Four of these carry a camera drone on the ground, 400 a year. Each stands in an upright plane across the aircraft. Points are (distance from the centre line, height above ground) in mm. It hangs from a hub bracket by an M3 bolt at (44, 299), under a hub plate at height 318. A cross plate bolts to its outer face with M3 at (63, 257) and (44, 260). On its inner face an angle for a rubber mount shares the first of those bolts and takes an M3 × 5 screw at (63, 266); the cross plate covers that spot outside, so no nut fits. Two bars along the aircraft take M3 screws at (152, 247) and (183, 173). A skid tube passes at (200, 10) in a grommet for a 12 mm hole. Keep everything within 175 mm of (0, 60) open for fitting the camera. Loads at the foot: 85 N upward, or 35 N fore and aft.

All the fixings lie in one plane, so the leg is a flat plate, routed and anodised. A laser could leave fine cracks along the edges of the alloy chosen below. The fore-and-aft load bends it across its thinnest direction and sets the thickness. At 3 mm, the weakest section, halfway up the lower window, carries 35 × 122 / (13.9 × 3² / 6) = 205 MPa. I choose 7075-T6, which yields near 500, because window corners raise the stress locally.

The inner edge is an arch of 194 mm radius that runs into a short straight shin, 17 mm wide. Windows remove weight; the upper one leaves a 12 mm rim along the arch. Their corners are rounded to limit the stress there.

The foot's corners have a 7 mm radius. The screw at (63, 266) is tapped into the plate itself, since no nut fits. The upward load could buckle the shin sideways, so that needs a load test.

The model, in CadQuery:

```python
"""Leg."""

import cadquery as cq

CORNER = 2  # least inside radius of routed plates
CLEAR = {2: 2.2, 2.5: 2.7, 3: 3.4, 4: 4.5}  # clearance holes
SKID_X = 200
SKID_Z = 10
ARCH_R, ARCH_Z = 194, 61
SHIN = 15  # a straight stretch lengthens each leg, so that the camera and its cradle clear the ground in every pose
LEG_OUT, FOOT_R = 211, 7
LEG_T = 3
LEG_KNEE, LEG_SHOULDER, LEG_TOP = (LEG_OUT, 160), (154, 258), (50, 317)
LEG_ROOT, ROOT_WINDOW_AT, ROOT_WINDOW = 36, (50, 280), (14, 22)  # behind the cross plate, which BRIDGE_BOLTS hold
UPPER_WINDOW, WINDOW_ARCH = [(73, 292), (141, 253), (112, 216), (73, 240)], 206
LOWER_WINDOW = [(189, 140), (206, 147), (206, 100), (198, 100)]
BRACKET_BOLT = (44, 299)
BRIDGE_BOLTS = [(63, 257), (44, 260)]
PANEL_BARS = [(152, 247), (183, 173)]
GROMMET_HOLE = 12
LEDGE_X = BRIDGE_BOLTS[0][0]
LEDGE_SCREW = (LEDGE_X, 266)

arch = (
    cq.Workplane("XY", origin=(0, ARCH_Z - SHIN / 2, 0))
    .slot2D(SHIN + 2 * ARCH_R, 2 * ARCH_R, 90)
    .extrude(LEG_T)
)
root_window = (
    cq.Workplane("XY")
    .box(*ROOT_WINDOW, LEG_T, centered=(True, True, False))
    .edges("|Z")
    .fillet(5)
    .translate((*ROOT_WINDOW_AT, 0))
)

leg = (
    cq.Workplane("XY")
    .polyline([(LEG_OUT, 0), LEG_KNEE, LEG_SHOULDER, LEG_TOP, (LEG_ROOT, LEG_TOP[1]), (LEG_ROOT, 0)])
    .close()
    .extrude(LEG_T)
    .cut(arch)
)
leg = leg.edges("|Z").edges("<Y").fillet(FOOT_R)
leg = leg.edges("|Z").filter(lambda e: e.Center().y > 2 * ARCH_Z).fillet(3)
leg = (
    leg.faces(">Z")
    .workplane(origin=(0, 0, 0))
    .pushPoints([(SKID_X, SKID_Z)])
    .hole(GROMMET_HOLE)
    .pushPoints([BRACKET_BOLT, *BRIDGE_BOLTS, *PANEL_BARS])
    .hole(CLEAR[3])
    .pushPoints([LEDGE_SCREW])  # M3
    .hole(3)
    .cut(root_window)
)

upper_window = (
    cq.Workplane("XY")
    .polyline(UPPER_WINDOW)
    .close()
    .extrude(LEG_T)
    .cut(cq.Workplane("XY", origin=(0, ARCH_Z, 0)).circle(WINDOW_ARCH).extrude(LEG_T))
    .edges("|Z")
    .fillet(CORNER)
)
lower_window = cq.Workplane("XY").polyline(LOWER_WINDOW).close().extrude(LEG_T).edges("|Z").fillet(CORNER)

result = leg.cut(upper_window).cut(lower_window)
```
